- Bridges the two plates of a busbar clamp and holds its pressure screw.
- Datum: screw axis, at the height of the slot tops; X across the plates, Z up.
- Plates: inner faces X ±12, outer faces X ±15. Each has two slots 6.3 wide, with corners of 1.2 radius, centred on Y ±5, from Z -18.7 to Z 0.
- Screw: M12 x 1.75, along Z, pushing the yoke up with as much as 27 kN and twisting it with about 32 N·m.
- The plates must not spread under load.
- It goes in from above, between plates that are already fixed.
- A pressure block rises beneath it, so nothing may reach below Z -12.
- Dry indoor air.
- Quantity: 30,000 a year.

Each plate holds 13.5 kN at 13.5 mm from the screw. Beside the thread about 270 mm³ of section resists that, so the stress is 670 MPa. Forged 42CrMo4 at about 34 HRC, with yield expected near 950 MPa, carries it. The yoke is 13.5 mm thick with 12 mm of thread, one diameter.

Four lugs, 5.4 mm wide, bear on the slot tops, and on the slots' sides under the screw's torque. Their ends rise 0.6 mm outside the plates, with 0.1 mm of clearance, and stop them spreading. Over these hooks the yoke measures 33.8 mm.

To let it tilt in, the underside curves up, so the lugs are only about 9 mm deep where they enter the 18.7 mm slots. The web between each pair of lugs slopes back from a low nose. The noses are 21.6 mm apart and centre the yoke within 1.2 mm.

The forging's parting steps down between the lugs. Drilling and tapping are the only cuts.

The part in CadQuery (millimetres):

```python
"""Yoke. The origin is on the screw axis at the underside, 11.5 mm below the brief's datum; Z is up."""

from math import acos, cos, degrees, radians, sin, sqrt, tan
import cadquery as cq

SHEET = 3
FRAME_W = 30
GAP = FRAME_W - 2 * SHEET
SLOT_PITCH = 10
STEEL_DRAFT = 3.5
ROOT_R = 1
YOKE_L, YOKE_W, YOKE_H, YOKE_PARTING, YOKE_R = 33.8, 22.5, 13.5, 10, 0.7
BOSS_FLAT, BOSS_L, BOSS_R, BLEND_R = 9.5, 14.5, 3, 2
LUG_W, LUG_SEAT, BELLY_L = 5.4, 11.5, 9
HOOK_H, HOOK_R, HOOK_ROOT_R = 0.6, 0.8, 0.2
WEB_NOSE, WEB_TOP = 21.6, 16  # between the lugs the web's low nose centres the yoke, and its slope lets it tilt
FORK_Z, FORK_SLANT, FORK_REACH = 9.5, 48, 15  # there the parting slants down from the tip to that nose
DISH_R, THREAD_H = 13, 12
THREAD_D = 12


def sharp_edges(part):
    """The edges at which two faces meet at more than 25 degrees."""
    sharp = []
    for edge in part.Edges():
        middle = edge.positionAt(0.5)
        pair = [face.normalAt(middle) for face in edge.ancestors(part, "Face").Faces()]
        if degrees(pair[0].getAngle(pair[-1])) > 25:
            sharp.append(edge)
    return sharp


tapped = True

tip, lug_out, slant = YOKE_L / 2, (SLOT_PITCH + LUG_W) / 2, radians(FORK_SLANT)
draft = radians(STEEL_DRAFT)
hook_angle = acos(1 - HOOK_H / (HOOK_R + HOOK_ROOT_R))

right = [(YOKE_L, lug_out), (BOSS_L / 2, lug_out), (BOSS_FLAT / 2, YOKE_W / 2)]
upper = right + [(-x, y) for x, y in reversed(right)]
outline = upper + [(x, -y) for x, y in reversed(upper)]
plan = (
    cq.Sketch()
    .polygon(outline + outline[:1])
    .vertices(cq.selectors.BoxSelector((-BOSS_L / 2 - 1, -lug_out - 1, -1), (BOSS_L / 2 + 1, lug_out + 1, 1)))
    .fillet(BLEND_R)
    .reset()
    .vertices("<Y or >Y")
    .fillet(BOSS_R)
    .reset()
)
yoke = (
    cq.Workplane("XY", origin=(0, 0, YOKE_PARTING))
    .placeSketch(plan)
    .extrude(YOKE_H, taper=STEEL_DRAFT)
    .mirror("XY", (0, 0, YOKE_PARTING), union=True)
)

for side in (1, -1):
    for way in (1, -1):
        sections = []
        for lift, web in ((0, WEB_NOSE), (FORK_REACH, WEB_TOP)):
            plane = cq.Plane((side * tip, 0, FORK_Z + way * lift), (0, 1, 0), (-side * tan(slant), 0, 1))
            section = (
                cq.Sketch()
                .rect(SLOT_PITCH - LUG_W + 2 * lift * tan(draft), (YOKE_L - web) / cos(slant))
                .vertices()
                .fillet(ROOT_R)
                .reset()
            )
            sections.append(section.moved(plane.location))
        yoke = yoke.cut(cq.Workplane("XY").placeSketch(*sections).loft())

rise = LUG_SEAT + HOOK_H - YOKE_PARTING - HOOK_R * (1 - sin(draft))
nose_x = tip - rise * tan(draft)
hook_x, hook_z = nose_x - HOOK_R * cos(draft), LUG_SEAT + HOOK_H - HOOK_R  # the hook's centre
profile = (
    cq.Workplane("XZ")
    .moveTo(0, 0)
    .lineTo(BELLY_L / 2, 0)
    .tangentArcPoint((tip, YOKE_PARTING), relative=False)
    .lineTo(nose_x, YOKE_PARTING + rise)
    .tangentArcPoint((hook_x - HOOK_R * sin(hook_angle), hook_z + HOOK_R * cos(hook_angle)), relative=False)
    .tangentArcPoint((hook_x - (HOOK_R + HOOK_ROOT_R) * sin(hook_angle), LUG_SEAT), relative=False)
    .lineTo(GAP / 2, LUG_SEAT)
    .spline([(BOSS_FLAT / 2, YOKE_H)], tangents=[(-1, 0), (-1, 0)], includeCurrent=True)
    .lineTo(0, YOKE_H)
    .mirrorY()
    .extrude(YOKE_W, both=True)
)
yoke = yoke.intersect(profile)
yoke = yoke.newObject(sharp_edges(yoke.val())).fillet(YOKE_R)

dish_z = THREAD_H + sqrt(DISH_R**2 - (THREAD_D / 2) ** 2)
yoke = yoke.cut(cq.Workplane("XY", origin=(0, 0, dish_z)).sphere(DISH_R))
if tapped:
    yoke = yoke.cut(cq.Workplane("XY").circle(THREAD_D / 2).extrude(YOKE_H))

result = yoke
```
